- The ring a user presses to free an 8 mm air tube from a push-in fitting. The tube passes through it.
- Heights count from the top face of the fitting's guide.
- Guide: 10.3 mm bore from the top down to −1.9, then 11.1 mm. The collar slides in it and must not fall out.
- Gripper: eight spring claws round the tube, sloping inward and down at 59 degrees. With the collar up, its lower end touches them on a 9.4 mm circle at −7.45.
- Pressing 1.5 mm must spread the claws, at about 6 N. Further travel would overstrain them. The claws push the collar back.
- The next fitting's centre is 15.2 mm away.
- Indoor air, 0 to 45 °C; 400,000 a year.

It slides, and it has to snap into a closed bore, so it is moulded in acetal, which is slippery and gives.

A sleeve of 10.1 mm runs in the 10.3 mm guide. Its 8.25 mm bore passes the tube and leaves a wall of about 0.9 mm. The nose is 9.4 mm wide and meets the claws at −7.45.

The flange is 14 mm across, wide enough for a fingertip and clear of the next fitting. Its underside stands 1.5 mm above the guide, so the flange itself ends the travel before the claws are overstrained.

A bead of 10.9 mm round the sleeve catches under the guide's ledge by 0.3 mm a side. To get there, bead and guide must together give 0.6 mm, over 5% of the diameter. The bead therefore has a long sloping lead-in below and a square edge above. It is meant to snap in once, and a hard pull may still draw it out.

The part in OpenSCAD (millimetres):

```openscad
// Release collar. Its thin sleeve snaps through the guide by a bead all round, which then holds it in.
// Drawn with the collar up; heights here count from 13.8 mm below the top face of the guide.

$fn = 96;

EDGE = 0.4;
TUBE_BORE = 8.25;
COLLAR_D = 14;
COLLAR_UNDER = 15.3;
COLLAR_TOP = 17.4;
SLEEVE_D = 10.1;
CATCH_D = 10.9;
NOSE_R = 4.7;
CATCH_Z = 11.9;
GRIP_Z = 8.5;
GRIP_T = 0.1;
TOOTH_ROOT = 5.9;
TOOTH_BEND = 0.45;
FINGER_L = 2.1;
FINGER_ANGLE = 70;
CLAW_ANGLE = 59;
SHOULDER_R = TOOTH_ROOT - TOOTH_BEND * tan(FINGER_ANGLE / 2);
KNEE_R = SHOULDER_R - FINGER_L * cos(FINGER_ANGLE);
KNEE_Z = GRIP_T / 2 - FINGER_L * sin(FINGER_ANGLE);
NOSE_Z = GRIP_Z + KNEE_Z - (KNEE_R - NOSE_R) * tan(CLAW_ANGLE) + GRIP_T / 2 / cos(CLAW_ANGLE) - 0.05;  // the claws press the collar up

bore = TUBE_BORE / 2;
sleeve = SLEEVE_D / 2;
bead = CATCH_D / 2;
rim = COLLAR_D / 2;

// The bore flares towards the top, so its rounded edge turns through less than 90 degrees.
flare = atan(0.1 / (COLLAR_TOP - COLLAR_UNDER));
mouth = bore + 0.1 + EDGE / tan((90 + flare) / 2);

// Points of an arc about (x, z), from angle a to angle b.
function arc(x, z, r, a, b, steps = 16) =
    [for (i = [0:steps]) let (t = a + (b - a) * i / steps) [x + r * cos(t), z + r * sin(t)]];

// A solid of revolution about Z from (radius, height) corners.
module turned(profile) {
    rotate_extrude() polygon(profile);
}

module collar() {
    difference() {
        turned(concat(
            [[bore + 0.09, NOSE_Z], [NOSE_R, NOSE_Z], [sleeve, NOSE_Z + 1.6], [sleeve, CATCH_Z - 1.2],
             [bead, CATCH_Z - 0.3], [bead, CATCH_Z], [sleeve, CATCH_Z], [sleeve, COLLAR_UNDER], [rim, COLLAR_UNDER]],
            arc(rim - EDGE, COLLAR_TOP - EDGE, EDGE, 0, 90),
            arc(mouth, COLLAR_TOP - EDGE, EDGE, 90, 180 - flare),
            [[bore, COLLAR_UNDER]]
        ));
        translate([1.4 - rim, 0, COLLAR_TOP])  // ejector mark
            cylinder(r = 0.6, h = 0.3, center = true);
    }
}

collar();
```
